Two 6205 ball bearings carry the swing shaft of a sprue picker. A nut below pulls their inner rings up against a shaft collar, and something must keep those rings apart.

What it has to do:
- fit over a 25 mm shaft;
- hold the facing ends of the inner rings 18 mm apart, equal to the gap between the outer rings;
- pass a clamping force of up to 10 kN;
- turn with the shaft without touching the seals or the outer spacer, which has a 45 mm bore. The inner rings are 33.6 mm across.

The bearings are sealed and the space is dry. We need 300 a year.

This is a plain ring, 18 mm long, and its length is the size that matters. If it were shorter than the outer gap, the nut would load the balls against each other, so both ends are faced to length.

I turn it from mild steel tube. The 25.2 mm bore slides over the shaft with 0.1 mm all round; it needn't centre anything. The outside is 31 mm, which stays inside the 33.6 mm rings and so clear of the seals.

That leaves a wall of 2.9 mm and an area of π/4 × (31² − 25.2²) = 256 mm². At 10 kN the ring sees 39 MPa, far below what mild steel stands. A 0.3 mm chamfer breaks the outer edges.

The part in build123d (millimetres):

```python
"""Inner spacer."""

from build123d import *

Z = Vector(0, 0, 1)
ORIGIN = (0, 0, 0)
MAIN_BEARING = (25, 52, 15, 33.6)  # 6205: bore, outside, width, inner ring
BEARING_Z = (25, 58)
SHAFT_D, BEARING_D, BEARING_W = MAIN_BEARING[:3]
SPACER_H = BEARING_Z[1] - BEARING_Z[0] - BEARING_W


def aim(at, axis, side=None):
    """The place at a point with z along axis and x along side."""
    return Plane(origin=at, x_dir=side, z_dir=axis).location


def turned(profile, at=ORIGIN, axis=Z, mode=Mode.ADD):
    """A body of revolution through (diameter, height) corners."""
    with BuildSketch(Plane(aim(at, axis) * Plane.XZ.location)) as half:
        Polygon(*[(d / 2, h) for d, h in profile], align=None)
    revolve(half.sketch, Axis(at, axis), mode=mode)


def ring(bore, outside, z0, z1, edge=0, mode=Mode.ADD):
    rim = [(outside - 2 * edge, z0), (outside, z0 + edge), (outside, z1 - edge), (outside - 2 * edge, z1)] if edge else [(outside, z0), (outside, z1)]
    turned([(bore, z0), *rim, (bore, z1)], mode=mode)


with BuildPart() as spacer:
    ring(SHAFT_D + 0.2, 31, 0, SPACER_H, 0.3)

result = spacer.part
```
